Servo motor rotor cores are built from this sheet. Two packs sit end to end on the shaft, each under a row of eight magnets.

- Shaft: 27.05 mm, knurled, with a keyway 6 mm wide whose floor lies 11.5 mm from the axis.
- Magnets: 40° arcs with an inner radius of 23.05 mm, glued on with 0.05 mm of adhesive, eight evenly round each pack.
- The two rows have to stand 7.5° apart to cancel cogging, although all sheets are the same and the shaft has one straight keyway.
- The magnets need locating while the glue sets.
- The rotor runs in a gap of 0.6 mm at up to 6,000 rpm and passes 7.05 Nm to the shaft.
- Sheets of a pack are welded along their outside.
- Quantity: 550,000 a year.

One sheet has to make two packs that differ by 7.5°. The eight tabs between the magnets are therefore set 3.75° off symmetry about the tongue. Turning the rear pack over puts its poles 3.75° to the other side.

The outside is 46 mm, which leaves the magnets their glue line. Between 40° arcs there is 5°, or 2 mm at this radius, and a tab 1.6 mm wide and 1 mm high fits with a little play. The weld seams run along tab tips, clear of the magnets' seats.

The 27 mm bore is a press fit on the knurl. Its tongue, 5.9 mm wide, has 0.1 mm of play in the keyway and stops 0.2 mm above the floor, so the bore does the centring.

M400-50A, 0.5 mm thick, is stamped in a compound die. Bore, tongue and outline come from the same stroke and run true to each other.

The model, in OpenSCAD:

```openscad
// Rotor lamination.

$fn = 192;

SHEET = 0.5;
SLOTS = 24;
SLOT_PITCH = 360 / SLOTS;
POLES = 8;
CORE_D = 46;
CORE_BORE = 27;
TAB_W = 1.6;
TAB_H = 1;
TAB_R = 0.4;
SKEW = SLOT_PITCH / 2;  // the poles lie half of this off the tongue, and the rear pack is turned over
TONGUE_W = 5.9;
TONGUE_AT = 11.7;

module rounded_rectangle(w, h, r) {
    offset(r = r)
        square([w - 2 * r, h - 2 * r], center = true);
}

module core() {
    difference() {
        union() {
            circle(d = CORE_D);
            // tabs that space the magnets
            for (i = [0 : POLES - 1])
                rotate(180 / POLES + SKEW / 2 + i * 360 / POLES)
                    translate([CORE_D / 2, 0])
                        rounded_rectangle(2 * TAB_H, TAB_W, TAB_R);
        }
        circle(d = CORE_BORE);
    }
}

module tongue() {
    length = CORE_D / 2 - TONGUE_AT - 2;
    translate([0, TONGUE_AT + length / 2])
        rounded_rectangle(TONGUE_W, length, TAB_R);
}

linear_extrude(height = SHEET)
    union() {
        core();
        tongue();
    }
```
